On a gas cutting carriage, a post on the deck carries the torch's cross bar, the gas distributor and a cord pole. Origin: deck surface midway between the two deck screws, under the bar's axis; x along the bar towards the torch, z up.
- Deck: M8 screws from below at y ±22; 4 mm dowels, standing 5 high, at (−12, −21) and (12, 21).
- Bar: 30 mm, axis at y 0, z 51. It must be released by hand to slide and turn.
- Distributor: flat back at y 16, two M5 screws at x −29.5 and −4.5, z 85.
- Pole: 12 mm tube along x at y 42, z 44, entering from the −x side and ending at x −39.5. A 5.2 mm hole in its +y wall, at x −47, lets an M5 set screw through.
- Load: 20 N on the bar, 315 mm from the origin.
- Sparks and spatter. Annual need: 2,000.

Four neighbours meet here in three directions, so a single investment casting in A356 replaces a bolted stack. A 32 mm post rises from a 36 × 60 foot to a level sleeve, 40 outside and 74 long. The post is cored to about 22. The load gives 20 × 315 = 6.3 N m, or some 2.5 MPa in that section.

The sleeve is bored 30 in one pass and slit along one side. Two pairs of lugs, 40 mm apart, take M6 wing screws that close it on the bar. Each has a 14 mm spot face, so the screw's collar lies flat beside the sleeve.

A flat wall, 38 wide, grows from the top of the sleeve to the distributor's back and holds its two M5 threads. An arm 22 mm square in section reaches out to the pole, with a socket reamed 12.1 and an M5 set screw. The foot is faced and its dowel holes reamed, which sets the bar square to the carriage. Paint finishes it.

The model, in CadQuery:

```python
"""Bar holder, drawn in the carriage's coordinates: the brief's origin lies at (-11, 16, 126), with the same axes."""

from math import radians, tan
import cadquery as cq

COARSE = {3: 0.5, 4: 0.7, 5: 0.8, 6: 1, 8: 1.25}
POINT = 140
LEAD_IN = 0.4


def spun(at, way, points):
    """A solid of revolution along way, from (diameter, height) corners; the outline is closed on the axis."""
    outline = [(0, points[0][1])] + [(d / 2, z) for d, z in points]
    solid = cq.Workplane("XZ").polyline(outline).close().revolve(360, (0, 0), (0, 1)).val()
    return cq.Workplane(obj=solid.moved(cq.Plane(at, normal=way).location))


def tip(d):
    """Height of a drill's point."""
    return d / 2 / tan(radians(POINT / 2))


def tapped(at, way, d, depth):
    pilot, full = d - COARSE[d], depth + 2.5 * COARSE[d]
    return spun(at, way, [(d, 0), (d, depth), (pilot, depth), (pilot, full), (0, full + tip(pilot))])


def reamed(at, way, d, depth):
    pilot, full = d - 0.2, depth + 1
    return spun(at, way, [(d + 2 * LEAD_IN, 0), (d, LEAD_IN), (d, depth), (pilot, depth), (pilot, full), (0, full + tip(pilot))])


BAR_Y = 16
BAR_Z = 177
BAR_D = 30
DECK = 125
POST_X, POST_SEAT = -11, DECK + 1
POST_SCREWS = [(POST_X, BAR_Y + s * 22) for s in (-1, 1)]
POST_DOWELS = [(POST_X + s * 12, BAR_Y + s * 21, POST_SEAT) for s in (-1, 1)]
HOLDER_ENDS, SLEEVE_OD, POST_D, FLANGE_SIZE = (-66, 8), 40, 32, (36, 60, 10)
HOLDER_LENGTH = HOLDER_ENDS[1] - HOLDER_ENDS[0]
HOLDER_LUGS, LUG_HALF, LUG_D = [(x, BAR_Y - 24) for x in (-54, -14)], 9, 16
WING_SEAT = 14  # a spot face lets a wing screw's collar lie flat beside the sleeve
VALVE_XS = (-53, -28, -3)
VALVE_Y = 40
MANIFOLD_T = 16
MANIFOLD_SCREWS = [((a + b) / 2, VALVE_Y - MANIFOLD_T / 2, 211) for a, b in zip(VALVE_XS, VALVE_XS[1:])]
POLE_Y = 58
POLE_Z = 170
POLE_SEAT = 16
POLE_BOSS = 22  # the arm that takes the pole, both ways across
POLE_SCREW = (HOLDER_ENDS[0] + 8, POLE_Y + POLE_BOSS / 2, POLE_Z)

# the sleeve on its post
sleeve = (
    cq.Workplane("YZ", origin=(HOLDER_ENDS[0], BAR_Y, BAR_Z))
    .circle(SLEEVE_OD / 2)
    .extrude(HOLDER_LENGTH)
    .edges("%CIRCLE")
    .chamfer(1.5)
)
post = cq.Workplane("XY", origin=(POST_X, BAR_Y, DECK + 2)).circle(POST_D / 2).extrude(BAR_Z - DECK - 2)
holder = sleeve.union(post).edges("not (%LINE or %CIRCLE)").fillet(2)

# the flange
width, length, height = FLANGE_SIZE
flange = (
    cq.Workplane("XY", origin=(POST_X, BAR_Y, POST_SEAT))
    .rect(width, length)
    .extrude(height)
    .edges("|Z")
    .fillet(12)
)
holder = (
    holder.union(flange)
    .edges(cq.selectors.NearestToPointSelector((POST_X, BAR_Y, POST_SEAT + height)))
    .fillet(1.5)
)

# the clamp's lugs: round about their screws, and running into the sleeve
lugs = (
    cq.Workplane("XY", origin=(0, 0, BAR_Z - LUG_HALF))
    .pushPoints([(x, y + 8) for x, y in HOLDER_LUGS])
    .slot2D(16 + LUG_D, LUG_D, 90)
    .extrude(2 * LUG_HALF)
)
holder = (
    holder.union(lugs)
    .edges(cq.selectors.BoxSelector((-63, -3.5, BAR_Z - 10), (-5, -1.5, BAR_Z + 10)))
    .fillet(1.5)
)

# the distributor's wall
wall = (
    cq.Workplane("XY")
    .box(38, MANIFOLD_SCREWS[0][1] - BAR_Y, 31, centered=(True, False, False))
    .edges("|Y and >Z")
    .fillet(6)
    .translate((VALVE_XS[1], BAR_Y, BAR_Z + 10))
)

# the hose pole's arm
arm = (
    cq.Workplane("YZ", origin=(HOLDER_ENDS[0], (BAR_Y + POLE_Y) / 2, POLE_Z))
    .slot2D(POLE_Y - BAR_Y + POLE_BOSS, POLE_BOSS)
    .extrude(POLE_BOSS)
)
holder = holder.union(wall).union(arm)

# the post's core and the bar's seat
holder = holder.cut(
    spun((POST_X, BAR_Y, DECK), (0, 0, 1), [(POST_D - 10, 0), (POST_D - 12, 31), (0, 31)])
).cut(
    spun(
        (HOLDER_ENDS[0], BAR_Y, BAR_Z),
        (1, 0, 0),
        [(BAR_D + 2 * LEAD_IN, 0), (BAR_D, LEAD_IN), (BAR_D, HOLDER_LENGTH + 1), (0, HOLDER_LENGTH + 1)],
    )
)

# the post's screws and dowels
holder = holder.cut(cq.Workplane("XY", origin=(0, 0, POST_SEAT)).pushPoints(POST_SCREWS).circle(8 / 2).extrude(13))
for p in POST_DOWELS:
    holder = holder.cut(reamed(p, (0, 0, 1), 4, 6.5))

# the clamp's screws: spot face, clearance and thread
lug_top = cq.Workplane("XY", origin=(0, 0, BAR_Z + LUG_HALF)).pushPoints(HOLDER_LUGS)
lug_middle = cq.Workplane("XY", origin=(0, 0, BAR_Z)).pushPoints(HOLDER_LUGS)
holder = (
    holder.cut(lug_top.circle(WING_SEAT / 2).extrude(3))
    .cut(lug_top.circle(6.6 / 2).extrude(-LUG_HALF))
    .cut(lug_middle.circle(6 / 2).extrude(-(LUG_HALF + 2)))
)

# the pole's seat and the tapped holes
holder = holder.cut(reamed((HOLDER_ENDS[0], POLE_Y, POLE_Z), (1, 0, 0), 12.1, POLE_SEAT))
for p in MANIFOLD_SCREWS:
    holder = holder.cut(tapped(p, (0, -1, 0), 5, 10.5))
holder = holder.cut(tapped(POLE_SCREW, (0, -1, 0), 5, 7))

# the clamp's slit
slit = (
    cq.Workplane("XY")
    .box(HOLDER_LENGTH + 20, 40, 2)
    .translate((sum(HOLDER_ENDS) / 2, BAR_Y - 12 - 20, BAR_Z))
)

result = holder.cut(slit)
```
